The rod of a linear drive turns a screw's rotation into thrust for one joint of a robotic hand. z counts from the middle of the screw's collar, with the rod retracted.
- Screw: hardened steel, No. 4-40 UNC, threaded from z 4.3 to 19.1. It turns but doesn't move along.
- Housing: 6.2 mm bore from z 4.4 to 16.8, with a keyway 3 mm wide and 5.2 mm deep from the axis. Then a cap with a 5.0 mm guide bore up to z 20.
- Stroke 10.3 mm; the rod must not turn, nor leave the housing.
- A position strip lies in the keyway, its face 4.8 mm from the axis. The rod carries a wiper that is 0.9 mm high when pressed on it.
- Front: a rod end with an M3 stud 4.5 mm long, its shoulder at z 24.6.
- Load: 1410 N of push at rest, from 8 kg on an open fingertip; 78 mN m of screw torque.
- 6,000 a year.

Since the screw is hardened steel, the rod itself can be the nut if it is phosphor bronze. That saves a separate nut. It is turned from bar, 19.9 mm long and 4.96 mm in diameter for the 5.0 mm guide.

The thread runs 14.9 mm deep from the inner end. Fully extended, 4.1 mm still engage, about six turns. The front 5 mm are tapped M3 for the rod end. At that section the push makes 1410 / (π / 4 × (4.96² − 3²)) = 115 MPa.

A flange 1.5 mm thick and 5.6 mm across at the inner end stops against the cap after 10.6 mm, just past the stroke. A key, 2.76 mm wide, is milled on it and keeps the rod from turning; the torque presses it on the keyway's side with 78 / 3.35 = 23 N. The key's top lies 3.9 mm from the axis and is the wiper's seat.

The model, in OpenSCAD:

```openscad
// Push rod.

$fn = 96;
eps = 0.01;

THREAD_D = 2.845;
SCREW_D = 3;
// diameter; three z from the middle of the screw's collar, retracted; flange thickness
ROD_D = 5;
ROD_START = 4.7;
NUT_END = 19.6;
ROD_TIP = 24.6;
ROD_FLANGE = 1.5;
GUIDE_D = 6.2;
KEYWAY = 3;
KEY_TOP = -3.9;


// A body of revolution about z from [diameter, z].
module spun(points) {
    rotate_extrude()
        polygon([for (p = points) [p[0] / 2, p[1]]]);
}

// Rounds the inner corners of a profile.
module fillet_inner(r) {
    offset(r = -r) offset(delta = r) children();
}

module rod() {
    difference() {
        union() {
            spun([
                [0, ROD_START],
                [ROD_D - 0.04, ROD_START],
                [ROD_D - 0.04, ROD_TIP - 0.2],
                [ROD_D - 0.44, ROD_TIP],
                [0, ROD_TIP]
            ]);

            // stop flange, with the key that keeps the rod from turning
            translate([0, 0, ROD_START])
                linear_extrude(ROD_FLANGE)
                    fillet_inner(1.05) {
                        circle(GUIDE_D / 2 - 0.3);
                        translate([0.12 - KEYWAY / 2, KEY_TOP])
                            square([KEYWAY - 0.24, -KEY_TOP]);
                    }
        }

        translate([0, 0, ROD_START - eps])
            cylinder(d = THREAD_D, h = NUT_END - ROD_START + 2 * eps);
        translate([0, 0, NUT_END])
            cylinder(d = SCREW_D, h = ROD_TIP - NUT_END + eps);
    }
}

rod();
```
